We need 400,000 of these a year, two for each small toy robot. Each carries one drive wheel and its last gear.

Measure outwards from the robot's middle plane. A blind 2.06 bearing runs from 0.85 to 5.95. A loose gear with a 2.06 bore turns on the axle from 6.1 to 9.35. The output gear, bore 2.08, sits from 9.5 to 11.45, goes on from the inner end and must turn with the axle. The outer bearing, 2.06, runs from 12.1 to 15.2, with a recess 3.4 across from 11.6 to 12.1. The wheel's blind 1.88 bore runs from 15.6 to 18.7 and must grip too.

Torque reaches 3.2 mN·m. A fall can put 140 N across the axle at 16.8. A child pulling at the wheel must not draw the axle out.

At 400,000 a year I head it from stainless wire, which wastes no metal and needs no plating. It is 17.7 long with 2.0 journals.

A collar 3.0 across and 0.5 thick sits in the outer recess. It stops the output gear on one side, and on the other it keeps the axle from being pulled out, with 0.15 of end play.

Both seats are knurled after heading. The gear's is 2.1, above the journal, so the gear's bore slides freely over the journal before it bites. The wheel's is 1.9, below the journal, so the outer bearing passes over the knurl unharmed. The ends are bevelled by 0.25.

In a fall, 140 N acts 1.6 outside the bearing: 140 × 1.6/0.785 = 285 MPa, which work-hardened 304 wire should take without bending.

The model, in FreeCAD:

```python
"""Half axle."""

import FreeCAD as App
import Part
from FreeCAD import Vector

PLAY = 0.1
AXLE_D = 2
AXLE_IN = 1
AXLE_OUT = 18.7
GEAR_SEAT_D = 2.1
WHEEL_SEAT_D = 1.9
AXLE_COLLAR_D = 3
AXLE_COLLAR_T = 0.5
HUB_X = 15.6
LAYER = 1.7
FIRST_LAYER = 4.4
END_PLAY = 0.15
CASE_HALF = 11.6
OUTPUT_LAYER = FIRST_LAYER + 3 * LAYER


def axle_line():
    """Radius and length from the inner end: journal, seat of the gear, collar, journal, seat of the wheel."""
    collar, step, point = CASE_HALF - END_PLAY, HUB_X - PLAY, 0.25
    line = [(AXLE_D - 2 * point, AXLE_IN), (AXLE_D, AXLE_IN + point), (AXLE_D, OUTPUT_LAYER), (GEAR_SEAT_D, OUTPUT_LAYER + PLAY), (GEAR_SEAT_D, collar), (AXLE_COLLAR_D, collar),
            (AXLE_COLLAR_D, collar + AXLE_COLLAR_T), (AXLE_D, collar + AXLE_COLLAR_T), (AXLE_D, step - PLAY), (WHEEL_SEAT_D, step), (WHEEL_SEAT_D, AXLE_OUT - point), (WHEEL_SEAT_D - 2 * point, AXLE_OUT)]
    return [(0, 0), *[(d / 2, round(x - AXLE_IN, 2)) for d, x in line], (0, AXLE_OUT - AXLE_IN)]


points = [Vector(r, 0, z) for r, z in axle_line()]
profile = Part.Face(Part.makePolygon(points + points[:1]))
axle = profile.revolve(Vector(0, 0, 0), Vector(0, 0, 1), 360)

result = axle
Part.show(result)
```
